This guard covers one rotor of a small quadcopter, so that walls, ceilings and a flat hand don't reach the blades. It comes off by hand for changing the propeller.

Datum: rotor axis; z up from the ground, x away from the body, angles from +x toward +y. All in mm.

- Rotor: 22 radius, blades up to z 32.4, hub to z 34.
- Supporting ring: inner radius 28, outer 29, top at z 25.2. The guard stands inside it, on seats at z 23.5 round the slot and the hole listed below and on the wall toward the next guard.
- Two notches through the ring, 3.7 wide, at 0° and 270°, open above z 22. Outside each is a bar with its underside at z 23.6.
- Slot at 115°: radius 26.05 to 27.45, 2.4 wide, with an outward ledge whose underside is at z 20.1.
- Hole at (−12, −23.6): 1.4 across, 2 deep from the seat.
- Body flank at x −23; the next guard begins at y 27.5.
- Top below z 46.
- The craft, up to 80 g, may fall on it from 1 m.
- 400,000 a year.

The guard must flex to snap on and take knocks, so it is polypropylene, injection moulded. It has to block flat surfaces while letting air through, which asks for thin ribs: six spokes 1.2 mm wide and 1.1 deep, a hub and one hoop at 18.6 radius. They follow a shallow dome that tops out at z 41.2, about 6 mm clear of the propeller's hub on the inside.

A full circle of 27 mm radius would hit the flank at x −23. I cut the dome at x −12 and close it there with an arch. That leaves a gap of about 10 mm between arch and flank, in which the blades run uncovered out to x −22. A flat hand spans it, but a finger can reach in, as it can between the spokes. Elsewhere a rim of 27.3 radius stays just inside the boundary to the next guard.

Lugs at 0° and 270° pass through the notches, and their barbs catch 0.65 mm beyond the ring under the bars. A hook at 115° catches the ledge on the far side, and a 1.2 mm peg locates the arch's end. The ribs are 0.3 mm deeper at the knee, so their inner faces lean 3 degrees and release from the mould. Strength in a fall needs a test.

The part in build123d (millimetres):

```python
"""Cage A."""

from functools import cache
from math import radians, tan
from build123d import *

DRAFT = 0.6
ROUND_DRAFT = 1.3
SHUT_DRAFT = 3  # the inner faces below the knee, where the mould's halves shut on each other, and the hook's sides
SEAM_Z = 18.3
RING_R = 29
RING_INNER_R = 28
RING_TOP_Z = 25.2
CLIP_ANGLES = (0, 270)
CLIP_WINDOW_W = 3.7
CLIP_SEAT_Z = 22
CAGE_TOP_Z, CAGE_DOME_R, CAGE_KNEE_R, CAGE_R, CAGE_RIB, CAGE_RIB_W = 41.2, 51, 5, 27, 1.1, 1.2
CAGE_CROWN_R, CAGE_HUB_R, CAGE_HOOP_R, CAGE_ARCH_X, CAGE_RIBS = 2, 3.2, 18.6, -12, 6
CAGE_RIM_R, CAGE_RIM_Z, CAGE_RIM_TOP_Z = 27.3, 23.5, 27.2
CAGE_KNEE_SWELL = 0.3  # the ribs are this much deeper at the knee, so that their inner faces lean for the mould
CAGE_BARB, CAGE_PEG_Y, CAGE_PEG_D, CAGE_PEG_L = 0.65, -23.6, 1.2, 1.8
HOOK_ANGLE, HOOK_W, HOOK_BACK_R, HOOK_FACE_R, HOOK_BARB, HOOK_Z, HOOK_TIP_Z = 115, 2.2, 26.15, 27.35, 0.55, 20, 18.6  # the third catch, between the rings


def lean(height, draft=DRAFT):
    """What the draft amounts to over a height."""
    return height * tan(radians(draft))


def block(x0, x1, y0, y1, z0, z1, taper=0, r=0):
    """A box that has these sizes at z0 and narrows toward z1 by the angle taper; r rounds its upright edges."""
    with BuildPart() as part:
        with BuildSketch(Plane.XY.offset(z0)) as plan:
            with Locations(((x0 + x1) / 2, (y0 + y1) / 2)):
                Rectangle(abs(x1 - x0), abs(y1 - y0))
            if r:
                fillet(plan.vertices(), r)
        extrude(amount=z1 - z0, taper=taper)
    return part.part


def turned(points):
    """An outline of (radius, z) turned about the z axis."""
    with BuildPart() as part:
        with BuildSketch(Plane.XZ):
            Polygon(*points, align=None)
        revolve(axis=Axis.Z)
    return part.part


def slab(points, width, plane=Plane.XZ):
    """An outline on a plane, given a width evenly to both sides."""
    with BuildPart() as part:
        with BuildSketch(plane):
            Polygon(*points, align=None)
        extrude(amount=width / 2, both=True)
    return part.part


def post(d, z0, z1, draft=ROUND_DRAFT):
    """A round boss that is d across at its free end z0 and grows by the draft toward its root z1."""
    return turned([(0, z0), (d / 2, z0), (d / 2 + lean(abs(z1 - z0), draft), z1), (0, z1)])


@cache
def dome(wall=0):
    """The cage's outer form, or with a wall the room under it."""
    swell, draft = (CAGE_KNEE_SWELL, SHUT_DRAFT) if wall else (0, DRAFT)
    r, top, sphere = CAGE_R - wall - swell, CAGE_TOP_Z - wall, CAGE_DOME_R - wall
    knee = top - sphere + (sphere**2 - r**2) ** 0.5
    with BuildPart() as form:
        with BuildSketch(Plane.XZ) as section:
            with BuildLine():
                RadiusArc((CAGE_CROWN_R, top), (r, knee), sphere)
                Polyline((r, knee), (r + lean(knee - CAGE_RIM_Z, draft), CAGE_RIM_Z), (0, CAGE_RIM_Z), (0, top), (CAGE_CROWN_R, top))
            make_face()
            fillet(section.vertices().group_by(Axis.Y)[1], CAGE_KNEE_R - wall)
        revolve(axis=Axis.Z)
    return form.part


@cache
def cage_form():
    """Ribs, hoop, arch, rim, lugs, hook and peg of a cage, before the room for the propeller is taken out."""
    high, half = CAGE_TOP_Z + 1, CAGE_RIB_W / 2
    foot = half + lean(high - CAGE_RIM_Z)
    rib = [(-foot, CAGE_RIM_Z), (foot, CAGE_RIM_Z), (half, high), (-half, high)]
    with BuildPart() as cage:
        for k in range(CAGE_RIBS // 2):
            add(Rot(Z=360 / CAGE_RIBS * k) * slab(rib, 60))
        add(turned([(CAGE_HOOP_R + r, z) for r, z in rib]))
        add(post(2 * CAGE_HUB_R, high, CAGE_RIM_Z))
        add(Pos(CAGE_ARCH_X, 0) * slab(rib, 60))
        add(dome(), mode=Mode.INTERSECT)
        add(turned([(20, CAGE_RIM_Z), (CAGE_RIM_R, CAGE_RIM_Z), (CAGE_RIM_R - lean(CAGE_RIM_TOP_Z - CAGE_RIM_Z), CAGE_RIM_TOP_Z), (20, CAGE_RIM_TOP_Z)]))
        add(slab([(CAGE_ARCH_X - foot, CAGE_RIM_Z), (CAGE_ARCH_X - half, high), (-30, high), (-30, CAGE_RIM_Z)], 60), mode=Mode.SUBTRACT)  # open toward the body
        face = RING_R - 0.15
        lug = [(CAGE_R - 0.4, CAGE_RIM_Z), (RING_INNER_R - 0.6, CLIP_SEAT_Z), (face, CLIP_SEAT_Z), (RING_R + CAGE_BARB, CAGE_RIM_Z - 0.3), (RING_R + CAGE_BARB, CAGE_RIM_Z),
               (face, CAGE_RIM_Z), (face, RING_TOP_Z - 0.1), (CAGE_R - 0.4, RING_TOP_Z - 0.1)]
        for angle in CLIP_ANGLES:
            add(Rot(Z=angle) * slab(lug, CLIP_WINDOW_W - 0.3))
        barb = HOOK_FACE_R + HOOK_BARB  # hook and lugs stand round the middle; with the lugs pressed in, the cage tilts off the hook
        hook = [(HOOK_BACK_R, CAGE_RIM_Z), (HOOK_BACK_R + 0.05, CAGE_RIM_Z - 0.8), (HOOK_FACE_R - 0.75, HOOK_Z), (HOOK_FACE_R - 0.65, HOOK_TIP_Z), (HOOK_FACE_R - 0.15, HOOK_TIP_Z),
                (barb, HOOK_Z - 0.2), (barb, HOOK_Z), (HOOK_FACE_R + lean(CAGE_RIM_Z - HOOK_Z), HOOK_Z), (HOOK_FACE_R, CAGE_RIM_Z)]
        add(Rot(Z=HOOK_ANGLE) * (slab(hook, HOOK_W + 1) & block(20, 30, -HOOK_W / 2, HOOK_W / 2, CAGE_RIM_Z, SEAM_Z, SHUT_DRAFT)))
        with Locations((CAGE_ARCH_X, CAGE_PEG_Y)):
            r, tip = CAGE_PEG_D / 2, CAGE_RIM_Z - CAGE_PEG_L
            add(turned([(0, tip), (r - 0.2, tip), (r, tip + 0.3), (r, CAGE_RIM_Z), (0, CAGE_RIM_Z)]))
    return cage.part


@cache
def make_cage():
    """The cage of the front left and the rear right ring."""
    with BuildPart() as cage:
        add(cage_form())
        add(dome(CAGE_RIB), mode=Mode.SUBTRACT)
    return cage.part


result = make_cage()
```
